This hub joins a robot door's carrier plate to its belt pulley, and turns both on a fixed pin.

All heights are from the underside of the lower bearing.
- Two 6001 bearings, 28 mm outside and 8 mm wide, at 0 to 8 and 22 to 30 mm; a still sleeve 17 mm across lies between them
- Pulley: 36 mm bore, from 3.5 to 23.5 mm, with four M4 threads in its top face on a 48 mm circle
- Carrier: 3 mm plate with its underside at 30 mm, a 36.3 mm centre hole, and 4.5 mm holes on the same circle
- Fixed parts at -6 and 40 mm
- Torque 5.5 N m, belt pull 200 N; a hand may press the door down with 100 N, 186 mm from the axis
- 102 degrees of turn, indoors
- 1,000 hubs a year

Pulley and carrier must run true to the bearings, so one turned piece locates all of them. I choose 6061: it is light and cuts fast, and the stresses are low.

The body is 35.96 mm across and slides into the pulley's bore. A 60 mm flange from 23.5 to 30 mm fills the space between pulley and carrier. Above it the body runs on for 3 mm to centre the carrier. Four 4.5 mm holes let the same screws pass through carrier and flange into the pulley's threads. Each carries 5.5 / (4 x 0.024) = 57 N.

The bearing seats are bored to 27.98 mm for a press fit, which leaves a 4 mm wall. Between them the bore is 24 mm. That makes a 2 mm shoulder for each outer ring and clears the 17 mm sleeve. The hand's 18.6 N m becomes 18.6 / 0.022 = 845 N on each bearing, which the shoulders and walls take easily.

The part in CadQuery (millimetres):

```python
"""Door hub."""

import cadquery as cq

DECK_T = 3
DOOR_DECK_Z = 535
DOOR_DECK_TOP = DOOR_DECK_Z + DECK_T
CLEAR = {3: 3.4, 4: 4.5, 5: 5.5, 6: 6.6}  # ISO 273, medium
BEARING_D = 28
BEARING_W = 8
SPACER_H = 6  # from the fixed part below up to the lower bearing
HUB_D, HUB_Z, HUB_FLANGE_D, HUB_SCREW_R = 36, DOOR_DECK_TOP + SPACER_H, 60, 24
CARRIER_Z = 574
PULLEY_Z = 539.5
PULLEY_HUB = 8
PULLEY_FLANGE = 1.5
PULLEY_FACE = 17
PULLEY_L = PULLEY_HUB + 2 * PULLEY_FLANGE + PULLEY_FACE

HUB_L, HUB_PILOT = CARRIER_Z + DECK_T - HUB_Z, PULLEY_Z + PULLEY_L - HUB_Z
HUB_SEATS = (BEARING_W, CARRIER_Z - BEARING_W - HUB_Z)
HUB_BORE, HUB_SEAT_D = 24, BEARING_D - 0.02  # seats N7

flange = (
    cq.Workplane("XY", origin=(0, 0, HUB_PILOT))
    .circle(HUB_FLANGE_D / 2)
    .extrude(CARRIER_Z - HUB_Z - HUB_PILOT)
)

hub = (
    cq.Workplane("XY")
    .circle(HUB_D / 2 - 0.02)
    .extrude(HUB_L)
    .union(flange)
    .faces(">Z")
    .workplane(origin=(0, 0, 0))
    .cboreHole(HUB_BORE, HUB_SEAT_D, HUB_L - HUB_SEATS[1])
    .faces("<Z")
    .workplane(origin=(0, 0, 0))
    .hole(HUB_SEAT_D, HUB_SEATS[0])
    .faces("<Z or >Z")
    .edges()
    .chamfer(0.5)
    .faces(">Z")
    .workplane(origin=(0, 0, 0))
    .polarArray(HUB_SCREW_R, 45, 360, 4)
    .hole(CLEAR[4])
)

result = hub
```
